The thin ball bearing on an oval cam tends to creep forward off its seat. Something must stop it. The datum is the cam's front face, level with the bearing's.

1. It sits on a Ø13.98 stub, 0.1 mm ahead of the datum. A circlip of about Ø17.6 holds it from the front; the circlip's groove begins 1.6 mm ahead of the datum.
2. The bearing's inner ring is oval, 39.1 mm over its long axis and 37.3 over the short one. Its nylon cage begins just outside.
3. The outer ring turns at another speed. Its bore is 45.5 mm at the narrowest, and the cam can shift 0.25 mm.
4. Allow 100 N of thrust.
5. Greased, up to 6,500 rpm and 80 °C.
6. Make 1,200 a year.

A flat round washer covers the oval ring however it is turned, so nothing has to be clocked. At Ø41 it reaches 0.9 mm past the ring at the long axis, and over the cage's edge at the short one. It still clears the outer ring by about 1.9 mm with the cam fully off centre.

The circlip only props it near the middle, so the thrust bends it into a shallow cone, and the stress is highest round the bore. With a 9.7 mm arm, 100 N gives 100 x 9.7 / 2π = 154 N mm. At 1.5 mm thick that is 6 x 154 / (1.5² x 7.1 x ln(20.5 / 7.1)) = about 55 MPa, very little for spring steel. The same thickness fills the space up to the circlip's groove.

The Ø14.2 bore slips over the stub. An outline of two circles is laser cut from flat strip, with no tool to pay for.

The model, in OpenSCAD:

```openscad
// Cam washer 20. Takes the thrust that draws the flexible bearing forward.
//
// z = 0 is the washer's rear face, 0.1 ahead of the cam's front face, and +Z is forward.

$fn = 96;

eps = 0.01;

stub_d = 14;
stub_washer = [41, 1.5];  // outside and thickness; it keeps the flexible bearing and its cage on the cam
PIN_PLAY = 0.2;

d = stub_washer[0];
t = stub_washer[1];

difference() {
    cylinder(d = d, h = t);
    translate([0, 0, -eps])
        cylinder(d = stub_d + PIN_PLAY, h = t + 2 * eps);
}
```
